Please design the vessel of a 50 mL centrifuge tube, 20 million a year. Heights are from its tip.

- **Rotor adapter:** a cone from 5 mm across at 0 to 27.3 mm at 15, then an even taper to 29.25 mm at 100. It supports the vessel at 12,000 x g, 63 g full.
- **Racks:** holes from 29.8 mm.
- **Cap:** right-hand thread, two starts, 2 mm pitch, crests 29.9 mm and roots 31.7 mm, engaged from 104.5 to 111.5. Its flat seat stops the vessel at 113.5, and its opaque skirt reaches down to 102. Its sealing bead, 27.76 mm across, rests at 110.6 and needs 0.3 mm of diametral squeeze, complete at least 1 mm before the stop.

Users must see the sample and read each 2.5 mL from 5 to 50 mL, with 5 mL spare above. Expect 0.95 bar inside, -80 to 121 °C, ethanol and bleach.

The adapter sets the outside and the cap's bead sets the bore: 27.76 - 0.3 = 27.46 mm at 110.6 mm. Carrying the adapter's taper up to that height leaves a wall of about 1 mm. It need not bear the spin alone, because the adapter backs it.

Clear medical polypropylene takes 121 °C and the cleaning fluids. Injection moulding suits the volume, and the taper doubles as draft. Inside and outside corner radii differ by 1 mm at tip and shoulder, which keeps the wall even.

The neck is 29.5 mm across, with a 31.5 mm thread zone drawn plain and ramped over 0.8 mm at each end. A lead-in 1 mm deep guides the bead, which is fully squeezed 1.7 mm before the stop.

Nineteen lines sit at heights worked out from the bore. They are 0.015 mm deep, just under the wall's 0.016 mm shrinkage, so a one-piece cavity draws off. The 50 mL line is at 102.2 mm, with over 6 mL above it. The cap's skirt covers this line, so it can be read only with the cap off.

The model, in CadQuery:

```python
"""Tube. Stands on its tip at the origin."""

from math import atan, cos, pi, tan
import cadquery as cq

length = 115
barrel_d = 29.3
shoulder_d = 27.3
shoulder_r = 2
cone_h = 15
tip_d = 5
tip_r = 1.5
wall = 1
mouth_w = 0.5  # lead-in for the lip
mouth_h = 1
mouth_r = 1  # blends the lead-in into the bore
rim_r = 0.1
tick_ml = 2.5
ticks_ml = [tick_ml * i for i in range(2, 21)]  # 5 to 50 mL; the top one lies under the cap's skirt
tick_w = 0.5
tick_depth = 0.015
hairlines = 10  # side by side, they make a tick matt, so that it reads on the clear wall
tick_start = -95  # degrees round the barrel: all ticks start on this line
long_arc = 66  # degrees, at each 5 mL
short_arc = 54
cap_top = 1.5
thread_d = 31.5  # between the neck's crests and the cap's roots
thread_root_d = 29.5  # also the plain neck, which the cap's crests pass over
thread_l = 7  # engaged, with the lead-in
thread_ramp = 0.8  # the neck's lead-in and run-out; the groove runs through both
neck_band = 2  # between thread and rim
rim_z = length - cap_top
thread_top = rim_z - neck_band
thread_z = thread_top - thread_l
neck_z = thread_z - thread_ramp
taper = (barrel_d - shoulder_d) / 2 / (neck_z - cone_h)
cone_angle = atan((shoulder_d - tip_d) / 2 / cone_h)
floor_r = tip_d / 2 + wall * (tan(cone_angle) - 1 / cos(cone_angle))
knee_z = cone_h + wall * tan(cone_angle / 2)  # where the bore meets the cone


def outer_r(z):
    return shoulder_d / 2 + taper * (z - cone_h)


def bore_r(z):
    return outer_r(z) - wall


def level(ml):
    """Height to which that many mL fill the cone and the tapered bore."""
    knee_r = bore_r(knee_z)
    in_cone = pi / 3 * (knee_z - wall) * (knee_r**2 + knee_r * floor_r + floor_r**2)
    surface_r = (knee_r**3 + 3 * taper * (1000 * ml - in_cone) / pi) ** (1 / 3)
    return knee_z + (surface_r - knee_r) / taper


def corner(point):
    return cq.selectors.NearestToPointSelector(point)


tip, shoulder, rim = (tip_d / 2, 0), (shoulder_d / 2, cone_h), (thread_root_d / 2, rim_z)
floor, knee, mouth = (floor_r, wall), (bore_r(knee_z), knee_z), (bore_r(rim_z - mouth_h), rim_z - mouth_h)

# Cone, barrel and threaded neck
section = (
    cq.Sketch()
    .polygon([(0, 0), tip, shoulder, (barrel_d / 2, neck_z), (thread_d / 2, thread_z),
              (thread_d / 2, thread_top - thread_ramp), (thread_root_d / 2, thread_top),
              rim, (bore_r(rim_z) + mouth_w, rim_z), mouth, knee, floor, (0, wall), (0, 0)])
    .vertices(corner(tip)).fillet(tip_r).reset()
    .vertices(corner(floor)).fillet(tip_r - wall).reset()
    .vertices(corner(shoulder)).fillet(shoulder_r).reset()
    .vertices(corner(knee)).fillet(shoulder_r - wall).reset()
    .vertices(corner(rim)).fillet(rim_r).reset()
    .vertices(corner(mouth)).fillet(mouth_r).reset()
)
tube = cq.Workplane("XZ").placeSketch(section).revolve(360, (0, 0, 0), (0, 1, 0))

# Ticks
for ml in ticks_ml:
    heights = [level(ml) + (i - (hairlines - 1) / 2) * tick_w / hairlines for i in range(hairlines)]
    tick = (
        cq.Workplane("XZ")
        .transformed(rotate=(0, tick_start, 0))
        .pushPoints([(outer_r(z), z) for z in heights])
        .polygon(4, 2 * tick_depth)
        .revolve(short_arc if ml % 5 else long_arc, (0, 0, 0), (0, 1, 0))
    )
    tube = tube.cut(tick)

result = tube
```
